A camera must keep its place on a robot's wrist to within what a pin allows, even after it has been taken off. Take the wrist's axis as x = 0 and the camera's seat as z = 0, with the camera hanging below. The wrist, 87 mm across, has a flat at x = 40 from z = 0 to 28; in it are M4 threads at y = ±11, z = 10, two 3 mm pins at y = ±13, z = 3.5, standing out 4 mm, and an 11 mm cable hole at z = 10. The camera's axis is x = 82, with M3 threads at y = ±11.5 and 3 mm pins at x = 82 ± 11.5; its cable leaves upward on the axis. The housing's upper half is screwed on with M3 at x = 76, y = ±19, and light posts need M3 threads at x = 82, y = ±25. Everything passes a foam-sealed opening 61 x 31 mm. Camera and housing weigh about 0.3 kg; 600 a year.

Position matters more than strength here, so I mill the bracket from one block of 6061-T6 and cut the camera's seat and pin holes in one set-up.

The root is a block 58 mm wide and 28 high that reaches to x = 62. It bears on the wrist's flat, and its horns follow the round wrist on both sides with 0.7 mm of clearance. Two long M4 screws and two pins hold it. One pin has a round hole 3.02 mm wide, the other a slot just as wide and 4 mm long along y. Two round holes, only 0.02 mm wider than the pins, would jam if the pins' spacing and the holes' differed by more than that; the slot allows 0.5 mm either way. An 11 mm hole continues the wrist's cable passage.

From the root a deck 4 mm thick runs out to x = 100. With 3 N about 20 mm beyond the root it bends by less than a micrometre. One camera pin has a round hole and the other a slot, so the pair sets place and angle without jamming. A 16 mm hole lets the camera's cable up. With 58 x 28 mm the root leaves about 1.5 mm all round for the foam.

CAD program (FreeCAD, mm):

```python
"""Camera bracket. The wrist's axis is x = 0; the camera's seat, the brief's z = 0, lies at z = -88 here."""

import math

import FreeCAD as App
import Part
from FreeCAD import Vector

CLEAR = {2: 2.4, 3: 3.4, 4: 4.5, 5: 5.5, 6: 6.6, 10: 11}
SMALL_PIN = (3, 8)  # diameter and length; locates the bracket on the wrist and the camera on the bracket
REAM = 0.02  # a pin's hole is so much under where it is pressed in, and over where it slips
SLOT_PLAY = 1  # a pin that only clocks a piece stands in a slot so much longer than wide
POD_X = 82
POD_SEAM = -88
PAD_X, ROOT_END, ROOT_W, ROOT_TOP, ROOT_SADDLE = 40, 62, 58, -60, 44.2  # the bracket's root wraps round the wrist
ROOT_SCREW_Y, ROOT_HOLE_Z, ROOT_HOLE, ROOT_PIN = 11, -78, 11, (13, -84.5)
DECK_END, DECK_T, DECK_HOLE = 100, 4, 16
POD_POST_Y = 25
HOOD_POST = (POD_X - 6, 19)
CAMERA_SCREW_Y = 11.5
X, Y, Z = Vector(1, 0, 0), Vector(0, 1, 0), Vector(0, 0, 1)


def reamed_hole(d, depth):
    """A pin's hole from the origin up along z, with the drill's point at its end."""
    core = d / 2 - 0.1
    corners = [(0, 0), (d / 2, 0), (d / 2, depth), (core, depth), (core, depth + 1), (0, depth + 1 + 0.6 * core), (0, 0)]
    profile = Part.Face(Part.makePolygon([Vector(r, 0, z) for r, z in corners]))
    return profile.revolve(Vector(0, 0, 0), Z, 360)


def pair(x, y, z):
    return [Vector(x, y, z), Vector(x, -y, z)]


def arc(centre, radius, start, end):
    """The shorter arc from start to end."""
    middle = centre + (start + end - centre * 2).normalize() * radius
    return Part.Arc(start, middle, end).toShape()


def line(start, end):
    return Part.LineSegment(start, end).toShape()


def clocking_slot(d, depth):
    """A slot long along x, from the origin up along z."""
    r = (d + REAM) / 2
    c = (d + SLOT_PLAY) / 2 - r
    edges = [
        line(Vector(-c, -r, 0), Vector(c, -r, 0)),
        Part.Arc(Vector(c, -r, 0), Vector(c + r, 0, 0), Vector(c, r, 0)).toShape(),
        line(Vector(c, r, 0), Vector(-c, r, 0)),
        Part.Arc(Vector(-c, r, 0), Vector(-c - r, 0, 0), Vector(-c, -r, 0)).toShape(),
    ]
    return Part.Face(Part.Wire(edges)).extrude(Z * depth)


def placed(shape, at, rotation):
    return shape.transformed(App.Placement(at, rotation).toMatrix())


def root_hole(d, y):
    """Through the root, along x."""
    return Part.makeCylinder(d / 2, ROOT_END - PAD_X + 2, Vector(PAD_X - 1, y, ROOT_HOLE_Z), X)


def deck_hole(d, at):
    """Through the deck, along z."""
    return Part.makeCylinder(d / 2, DECK_T + 2, at - Z)


def bracket_outline():
    end_r, pad_r, tip_r = 5, 7, 1
    half = ROOT_W / 2
    pad_y = math.sqrt((ROOT_SADDLE - pad_r) ** 2 - (PAD_X - pad_r) ** 2)
    tip_x = math.sqrt((ROOT_SADDLE + tip_r) ** 2 - (half - tip_r) ** 2)

    def flank(side):
        """One side's edges, from the pad to the deck's end."""
        pad = Vector(PAD_X - pad_r, side * pad_y, 0)
        tip = Vector(tip_x, side * (half - tip_r), 0)
        end = Vector(DECK_END - end_r, side * (half - end_r), 0)
        saddle_start = pad * (ROOT_SADDLE / (ROOT_SADDLE - pad_r))
        saddle_end = tip * (ROOT_SADDLE / (ROOT_SADDLE + tip_r))
        tip_top = Vector(tip_x, side * half, 0)
        end_top = Vector(DECK_END - end_r, side * half, 0)
        return [
            arc(pad, pad_r, Vector(PAD_X, side * pad_y, 0), saddle_start),
            arc(Vector(0, 0, 0), ROOT_SADDLE, saddle_start, saddle_end),
            arc(tip, tip_r, saddle_end, tip_top),
            line(tip_top, end_top),
            arc(end, end_r, end_top, Vector(DECK_END, side * (half - end_r), 0)),
        ]

    deck_end = line(Vector(DECK_END, end_r - half, 0), Vector(DECK_END, half - end_r, 0))
    pad_face = line(Vector(PAD_X, pad_y, 0), Vector(PAD_X, -pad_y, 0))
    return Part.Face(Part.Wire(flank(-1) + [deck_end] + flank(1)[::-1] + [pad_face]))


outline = bracket_outline()
outline.translate(Vector(0, 0, POD_SEAM))
bracket = outline.extrude(Z * (ROOT_TOP - POD_SEAM))
bracket = bracket.cut(Part.makeBox(DECK_END, ROOT_W + 2, ROOT_TOP - POD_SEAM, Vector(ROOT_END, -ROOT_W / 2 - 1, POD_SEAM + DECK_T)))

holes = [root_hole(CLEAR[4], side * ROOT_SCREW_Y) for side in (1, -1)]
holes.append(root_hole(ROOT_HOLE, 0))
holes.append(deck_hole(DECK_HOLE, Vector(POD_X, 0, POD_SEAM)))
holes += [deck_hole(CLEAR[3], at) for at in pair(POD_X, CAMERA_SCREW_Y, POD_SEAM) + pair(*HOOD_POST, POD_SEAM)]
holes += [deck_hole(3, at) for at in pair(POD_X, POD_POST_Y, POD_SEAM)]

into_root = App.Rotation(Y, 90)
centring, clocking = pair(PAD_X, *ROOT_PIN)
holes.append(placed(reamed_hole(SMALL_PIN[0] + REAM, SMALL_PIN[1] / 2 + 0.5), centring, into_root))
holes.append(placed(clocking_slot(SMALL_PIN[0], SMALL_PIN[1] / 2 + 0.5), clocking, into_root * App.Rotation(Z, 90)))  # long along y

centring, clocking = [Vector(POD_X + side * CAMERA_SCREW_Y, 0, POD_SEAM) for side in (1, -1)]
holes.append(deck_hole(SMALL_PIN[0] + REAM, centring))
holes.append(clocking_slot(SMALL_PIN[0], DECK_T + 2).translated(clocking - Z))

for hole in holes:
    bracket = bracket.cut(hole)

result = bracket
Part.show(result)
```
